This part joins a rubber suction cup to a robot's vacuum holder; 100,000 a year, 2 g at most.

Datum: the cup's flat top, 14.5 mm across. Below it the rubber has a 6 mm throat with a 5.7 mm sealing bead 1.1 to 2.1 mm down, then an 8.8 mm pocket from 3.2 mm, narrowing to a 7.3 mm hole at 5.7 mm. A stiff polyamide ring of 12.4 mm bore surrounds the rubber from 2 to 4 mm down. At first touch, domed work reaches up to 5.9 mm down on the axis. The cup must stay on to 38 N, yet be changed by hand.

Above, it must fit either a G1/8 port (ISO 228-1, 8 mm deep, no countersink), whose face is at most 4 mm up, or a hollow M5 stud 5 mm long. It is tightened to 3 N m in the port, from below through the 7.3 mm hole.

It also carries a rimmed filter disc, 4.0 × 0.4 mm, put in from below; air flows upward.

Brass would weigh about 5 g, so it is 6061-T6, turned from bar, broached and anodised.

A 6.3 mm stem stretches the bead by 10% to seal. The 8.5 mm head has a flat back for the pull and a rounded nose, starting at 5.6 mm, to enter the bead. The stem is 3.5 mm long, which leaves 0.3 mm behind the head for the rubber to spring in. The tip ends 5.7 mm down, 0.2 mm short of domed work at first touch; whether it stays clear under load needs a test.

The 15 mm flange covers the rubber and stops on the port. The G1/8 thread ends in an 8.4 mm relief, so the flange seats without a countersink. The M5 runs inside the stud.

A 4 mm hex socket takes the torque. Its 4.7 mm recess lets the broach run out, and leaves 88 MPa of shear in the stem at 3 N m. Behind it, a 3.9 mm seat grips the filter against a shoulder, where suction holds it.

CAD program (build123d, mm):

```python
"""Fitting."""

import math
from build123d import *

FLANGE_D = 15.0
FLANGE_H = 1.5
FLANGE_CHAMFER = 0.5
STUD_H = 6.0
STUD_CHAMFER = 0.75
G_MAJOR, G_MINOR, G_PITCH, G_ANGLE = 9.728, 8.566, 0.907, 55  # G1/8 to ISO 228-1
G_PLAY = 0.06  # off both diameters: the middle of class A, with room for the anodic coat
G_FLAT = G_PITCH / 6  # root and crest are flat where the standard rounds them
RELIEF_D, RELIEF_W = 8.4, 0.8  # the thread ends in a relief that clears the port's crests, so that the flange seats
G_RUNOUT = 0.65  # the groove's middle ends in the relief, so far above the flange, to clear the insert
M5_D, M5_PITCH, M5_DRILL = 5.0, 0.8, 4.2  # M5 to ISO 261; tapped, and drawn plain at its major diameter
SINK_D = 5.6  # 90 degree countersink
M5_DEPTH = 5.0  # of full thread
TAP_LEAD, TAP_ROOM = 2 * M5_PITCH, 1.5 * M5_PITCH  # past the full thread, and drilled under the tap's tip
DRILL_POINT = 140
AIR_D = 3.5  # air way through the shoulder that the mesh lies against
STEM_D = 6.3  # spigot in the cup's throat
STEM_H = 3.5  # so long that the ring surrounds the rubber behind the head, also under load
HEAD_D = 8.5
HEAD_H = 2.2
HEAD_LAND = 0.3
HEAD_EDGE = 0.2  # rounded edge that spares the rubber
NOSE_R = 4.0  # lead-in that flattens as the throat gets tighter
TIP_D = 5.6  # passes the cup's bead freely
HEX_AF = 4.05  # socket for a 4 mm key to ISO 2936; it bears a tightening torque of 3 N m
HEX_DEPTH, HEX_PILOT = 3.7, 4.1
HEX_LEAD = 0.25
RECESS_D, RECESS_W = 4.7, 0.5  # the broach runs out in it and the chips fall free; its floor stops the key short of the mesh
SEAT_D = 3.9  # bored seat behind the socket, which squeezes the folded rim of the mesh filter
SEAT_DEPTH = 0.7
SEAT_LEAD = 0.2  # from the pilot's diameter
TOP_Z = FLANGE_H + STUD_H
TIP_Z = -STEM_H - HEAD_H
STUD_D = G_MAJOR - G_PLAY
STUD_CORE_D = G_MINOR - G_PLAY
G_SLOPE = math.tan(math.radians(G_ANGLE / 2))
RELIEF_H = RELIEF_W + (STUD_D - RELIEF_D) / 2 * G_SLOPE  # at the crests: its upper side is a flank of the thread
TAP_Z = TOP_Z - M5_DEPTH - TAP_LEAD
DRILL_Z = TAP_Z - TAP_ROOM
POINT_SLOPE = 1 / math.tan(math.radians(DRILL_POINT / 2))
HEX_Z = TIP_Z + HEX_DEPTH
RECESS_Z = HEX_Z + RECESS_W
SEAT_Z = RECESS_Z + SEAT_DEPTH
G_END = FLANGE_H + G_RUNOUT
G_TURNS = math.ceil((TOP_Z - G_END) / G_PITCH) + 1


def thread_turn():
    """One turn of the G1/8 thread's groove, rising from the relief."""
    over = 0.05  # past the crests
    half = G_FLAT / 2 + ((G_MAJOR - G_MINOR) / 2 + over) * G_SLOPE
    with BuildPart() as turn:
        with BuildLine() as path:
            Helix(G_PITCH, G_PITCH, STUD_D / 2, center=(0, 0, G_END))
        with BuildSketch(Plane.XZ):
            Polygon((STUD_CORE_D / 2, G_END - G_FLAT / 2), (STUD_D / 2 + over, G_END - half), (STUD_D / 2 + over, G_END + half), (STUD_CORE_D / 2, G_END + G_FLAT / 2), align=None)
        sweep(path=path.line, is_frenet=True)
    return turn.part


groove = thread_turn()
with BuildPart() as fitting:
    # Spigot, flange, relief and stud
    with BuildSketch(Plane.XZ) as section:
        with BuildLine():
            outline = Polyline(
                (HEAD_D / 2, -STEM_H - HEAD_LAND),
                (HEAD_D / 2, -STEM_H),
                (STEM_D / 2, -STEM_H),
                (STEM_D / 2, 0),
                (FLANGE_D / 2, 0),
                (FLANGE_D / 2, FLANGE_H - FLANGE_CHAMFER),
                (FLANGE_D / 2 - FLANGE_CHAMFER, FLANGE_H),
                (RELIEF_D / 2, FLANGE_H),
                (RELIEF_D / 2, FLANGE_H + RELIEF_W),
                (STUD_D / 2, FLANGE_H + RELIEF_H),
                (STUD_D / 2, TOP_Z - STUD_CHAMFER),
                (STUD_D / 2 - STUD_CHAMFER, TOP_Z),
                (0, TOP_Z),
                (0, TIP_Z),
                (TIP_D / 2, TIP_Z),
            )
            RadiusArc(outline @ 0, outline @ 1, NOSE_R)  # nose
        make_face()
        fillet(section.vertices().sort_by_distance((HEAD_D / 2, -STEM_H))[0], HEAD_EDGE)
    revolve(axis=Axis.Z)
    # G1/8 thread, right-handed
    with Locations(*[(0, 0, k * G_PITCH) for k in range(G_TURNS)]):
        add(groove, mode=Mode.SUBTRACT)
    # Air way: pilot of the socket, recess, seat of the mesh, shoulder, tap drill, M5 thread, countersink
    with BuildSketch(Plane.XZ):
        Polygon(
            (0, TIP_Z),
            (HEX_PILOT / 2 + HEX_LEAD, TIP_Z),
            (HEX_PILOT / 2, TIP_Z + HEX_LEAD),
            (HEX_PILOT / 2, HEX_Z),
            (RECESS_D / 2, HEX_Z),
            (RECESS_D / 2, RECESS_Z),
            (HEX_PILOT / 2, RECESS_Z),
            (SEAT_D / 2, RECESS_Z + SEAT_LEAD),
            (SEAT_D / 2, SEAT_Z),
            (AIR_D / 2, SEAT_Z),
            (AIR_D / 2, DRILL_Z - (M5_DRILL - AIR_D) / 2 * POINT_SLOPE),
            (M5_DRILL / 2, DRILL_Z),
            (M5_DRILL / 2, TAP_Z),
            (M5_D / 2, TAP_Z),
            (M5_D / 2, TOP_Z - (SINK_D - M5_D) / 2),
            (SINK_D / 2, TOP_Z),
            (0, TOP_Z),
            align=None,
        )
    revolve(axis=Axis.Z, mode=Mode.SUBTRACT)
    # Hex socket, broached through into the recess
    with BuildSketch(Plane.XY.offset(TIP_Z)):
        RegularPolygon(HEX_AF / 2, 6, major_radius=False)
    extrude(amount=HEX_DEPTH, mode=Mode.SUBTRACT)

result = fitting.part
```
